At the front of a small indoor robot, this part closes the body, lets air reach the motor electronics and ties the two sides together. The sides are folded sheet with inner faces 136 mm apart, give or take the scatter of their bends. Measured from the middle of the part's outer face, which leans back at 45 degrees, two M3 screws enter through each side at 7 mm down and 5 mm up the slope, both 8 mm behind that face, and there is no access for a nut from inside. Two optional lamps need 13 mm holes, 51.5 mm either side of the middle. The yearly need is 3,000.

The screws come from the sides, so the plate needs a face at each end that is square to them. I cut it from 2 mm 5052-H32 and fold back a tab 13 mm deep at each end. Each tab is drilled 4.2 mm for two clinch nuts, which replace loose nuts that nobody could hold.

Over its tabs the plate is 135.6 mm wide. The 0.2 mm at each side lets it slide between sides that aren't quite parallel, and the screws draw the gap shut.

Air enters through three slots 3.2 mm wide and 7.7 mm apart. The middle one is 85 mm long and stops 2.5 mm short of each lamp hole; the outer two are 76 mm. The lower edge falls to a shallow point in the middle.

The part in FreeCAD (millimetres):

```python
"""Grille, drawn lying flat: z = 0 is the outer face, and the origin is the middle that the brief measures from.

x (u) runs across, and y (v) up the slope.
"""

import math

import FreeCAD as App
import Part
from FreeCAD import Vector

SHEET = 2
BEND_R = 2
BEND_OUT = BEND_R + SHEET
SLOT_W = 3.2  # of the air slots
CLINCH_HOLE = 4.2  # for an M3 self-clinching nut
HULL_Y = 70
INNER_Y = HULL_Y - SHEET
TAB_PLAY = 0.2  # at each side, for the scatter of the bends; the screws draw it shut
TAB_Y = INNER_Y - TAB_PLAY
TAB_U = TAB_Y - BEND_OUT
TAB_DEPTH, TAB_HOLE_DEPTH = 13, 8
VENT_V = (-7.7, 0, 7.7)
GRILLE_VENTS, LAMP_U, LAMP_D = (38, 42.5, 38), 51.5, 13  # vents by their half lengths
GRILLE_V, GRILLE_SCREW_V = (-15, 14), (-7, 5)
GRILLE_TIP, GRILLE_TIP_U, GRILLE_BROW, GRILLE_BROW_U = -22, 47, 17, 37


def rounded(corners):
    """A polygon of (x, y, corner radius)."""
    points = [Vector(x, y, 0) for x, y, radius in corners]
    arcs = []
    ends = []
    for i, (x, y, radius) in enumerate(corners):
        corner = points[i]
        if not radius:
            arcs.append(None)
            ends.append((corner, corner))
            continue
        back = (points[i - 1] - corner).normalize()
        ahead = (points[(i + 1) % len(points)] - corner).normalize()
        half_angle = back.getAngle(ahead) / 2
        setback = radius / math.tan(half_angle)
        start = corner + back * setback
        end = corner + ahead * setback
        middle = corner + (back + ahead).normalize() * (radius / math.sin(half_angle) - radius)
        arcs.append(Part.Arc(start, middle, end).toShape())
        ends.append((start, end))

    edges = []
    for i, arc in enumerate(arcs):
        if arc:
            edges.append(arc)
        edges.append(Part.LineSegment(ends[i][1], ends[(i + 1) % len(ends)][0]).toShape())
    return Part.Face(Part.Wire(edges))


def slot(half, v):
    r = SLOT_W / 2
    u = half - r
    return Part.Face(Part.Wire([
        Part.LineSegment(Vector(-u, v - r, 0), Vector(u, v - r, 0)).toShape(),
        Part.Arc(Vector(u, v - r, 0), Vector(half, v, 0), Vector(u, v + r, 0)).toShape(),
        Part.LineSegment(Vector(u, v + r, 0), Vector(-u, v + r, 0)).toShape(),
        Part.Arc(Vector(-u, v + r, 0), Vector(-half, v, 0), Vector(-u, v - r, 0)).toShape(),
    ]))


def bend(span):
    """A quarter bend, from the edge of the face down to the tab."""
    low, high = span
    section = Part.Face(Part.makePolygon([
        Vector(TAB_U, low, -SHEET),
        Vector(TAB_U, high, -SHEET),
        Vector(TAB_U, high, 0),
        Vector(TAB_U, low, 0),
        Vector(TAB_U, low, -SHEET),
    ]))
    return section.revolve(Vector(TAB_U, 0, -BEND_OUT), Vector(0, 1, 0), 90)


def grille_face():
    low, high = GRILLE_V
    half = [(GRILLE_TIP_U, low, 10), (TAB_U, low, 0), (TAB_U, high, 0), (GRILLE_BROW_U + 2, high, 1.5), (GRILLE_BROW_U - 1, GRILLE_BROW, 1.5)]
    outline = rounded([(0, GRILLE_TIP, 5)] + half + [(-u, v, r) for u, v, r in half[::-1]])
    down = Vector(0, 0, -SHEET)
    face = outline.extrude(down)
    for length, v in zip(GRILLE_VENTS, VENT_V):
        face = face.cut(slot(length, v).extrude(down))
    for u in (-LAMP_U, LAMP_U):
        face = face.cut(Part.makeCylinder(LAMP_D / 2, SHEET + 2, Vector(u, 0, -SHEET - 1)))
    return face


def tab_sketch(span):
    """The flat of a tab, as (distance from the end of its bend, v)."""
    reach = TAB_DEPTH - BEND_OUT
    return rounded([(0, span[0], 0), (reach, span[0], 3), (reach, span[1], 3), (0, span[1], 0)])


span = GRILLE_V
screws = GRILLE_SCREW_V

tab = tab_sketch(span).extrude(Vector(0, 0, -SHEET))
tab.Placement = App.Placement(Vector(TAB_Y, 0, -BEND_OUT), App.Rotation(Vector(0, 1, 0), 90))
for v in screws:
    tab = tab.cut(Part.makeCylinder(CLINCH_HOLE / 2, SHEET + 2, Vector(TAB_Y - SHEET - 1, v, -TAB_HOLE_DEPTH), Vector(1, 0, 0)))

side = bend(span).fuse(tab)
other_side = side.mirror(Vector(0, 0, 0), Vector(1, 0, 0))

result = grille_face().multiFuse([side, other_side]).removeSplitter()
Part.show(result)
```
